The pan is the plate on which vessels stand in a 620 g, 1 mg balance. It lies loose on a support and is lifted off by hand for cleaning.

Zero is the top of the support's rim. The rim carries the pan on a ring from 111.8 to 114.8 mm across, and is 117.8 mm across outside. In the middle, a hood 29 mm wide ends 0.9 mm below zero. The chamber's floor plate lies at −9.7 mm, and under overload pan and support sink 4 mm toward it. The pan must not touch the floor then, nor slide off its support.

Vessels are up to 100 mm wide. A hand may press with 50 N. The weighing cell carries the pan's own weight all the time. Powders bring static charge, which must drain through the support. Spills are wiped off with water or 70% ethanol. Make 4,000 a year.

A flat, conducting plate that can be wiped and cannot slide off: I draw it from 0.8 mm stainless steel 304, as a shallow cap over the support. 4,000 a year justify one punch and die.

It is 120 mm across, which leaves 10 mm round the widest vessel, and 118.4 mm inside, so it drops over the rim with 0.3 mm all round.

The skirt makes the pan 5.5 mm high. It reaches 4.7 mm down the support, enough to keep the pan in place, and still ends 1 mm above the floor plate after the 4 mm of overload.

Only the rim carries the pan. 50 N in the middle bend it by 0.55 × 50 × 56² / (200,000 × 0.8³) = 0.84 mm, just short of the hood. Thicker sheet would only add weight for the cell.

The inside corner radius is 1.6 mm, twice the sheet, so the steel draws in one stroke without tearing. Outside, the round edge wipes clean.

The part in OpenSCAD (millimetres):

```openscad
// Pan. Here z = 0 is its upper face, 0.8 mm above the top of the support's rim.

$fn = 96;

PAN_D = 120;
PAN_H = 5.5;
PAN_T = 0.8;
PAN_R = 1.6;

module pan_body(inset, height) {
    r = PAN_D / 2 - inset;
    fillet_r = PAN_R + PAN_T - inset;

    translate([0, 0, -inset])
        rotate_extrude($fn = 288)
            hull() {
                translate([0, -height])
                    square([r, height - fillet_r]);
                translate([0, -height])
                    square([r - fillet_r, height]);
                translate([r - fillet_r, -fillet_r])
                    circle(fillet_r);
            }
}

difference() {
    pan_body(0, PAN_H);
    pan_body(PAN_T, PAN_H);
}
```
